Four of these carry a drone's engine: each links the end of a rubber buffer to a bracket on the frame, and 400 are needed a year. The buffer is 30 mm in diameter and 30 long, lies level, and has an M8 thread in its end face; the bracket's face is flush with that end, begins 18 mm below the buffer's axis, and has two M4 threads 22.5 and 31 mm straight below the buffer's axis. In a 3 g landing each buffer brings about 60 N downward, applied at worst at its far end, along with engine vibration, heat, dust and spray.

Since buffer and bracket end in one plane, the link can be a flat plate. It is milled from 8 mm 6061-T6 and anodised.

A 36 mm disc covers the whole end of the buffer, with a 9 mm hole for its M8 screw. A tail 14 mm wide runs down to 36 mm below the axis and takes the two M4 screws in 4.5 mm holes. Two screws in line stop the foot from turning about either one.

The thickness comes from bending. The load acts up to 34 mm in front of the plate's middle: 60 N x 34 mm = 2.0 N m. At the upper screw hole 9.5 mm of width is left, with a section modulus of 9.5 x 8² / 6 = 101 mm³. The 1.5 mm chamfers round the outer face bring it down to about 92 mm³, so the stress is 22 MPa, low enough for years of vibration. Radii of 6 mm lead from disc to tail, so there is no sharp corner where a crack could start.

The part in CadQuery (millimetres):

```python
"""Engine foot, drawn lying flat. The origin is on the buffer's axis, at its end face; -Y is down, and +Z points away from the buffer.
RAIL_Z and MOUNT_Z are heights above the ground: of the rail that carries the bracket, and of the buffer's axis."""

import math
import cadquery as cq

CLEAR = {3: 3.4, 4: 4.5, 5: 5.5, 6: 6.6, 8: 9}  # ISO 273, medium
RAIL_Z = 162
FOOT_SCREW_ZS = (15, 23.5)
MOUNT_Z = 208
BEARER_T = 8
FOOT_D = 36
FOOT_CHAMFER = 1.5

low = RAIL_Z + FOOT_SCREW_ZS[0] - 5 - MOUNT_Z
half_w = 14 / 2
neck_y = -math.sqrt((FOOT_D / 2) ** 2 - half_w**2)

foot = (
    cq.Workplane("XY")
    .moveTo(half_w, neck_y)
    .threePointArc((0, FOOT_D / 2), (-half_w, neck_y))
    .lineTo(-half_w, low)
    .lineTo(half_w, low)
    .close()
    .extrude(BEARER_T)
)
foot = foot.edges("|Z").edges(">Y").fillet(6)
foot = foot.edges("|Z").edges("<Y").fillet(3)
foot = foot.faces(">Z").edges().chamfer(FOOT_CHAMFER)
foot = (
    foot.faces(">Z")
    .workplane(origin=(0, 0, 0))
    .hole(CLEAR[8])
    .pushPoints([(0, RAIL_Z + z - MOUNT_Z) for z in FOOT_SCREW_ZS])
    .hole(CLEAR[4])
)

result = foot
```
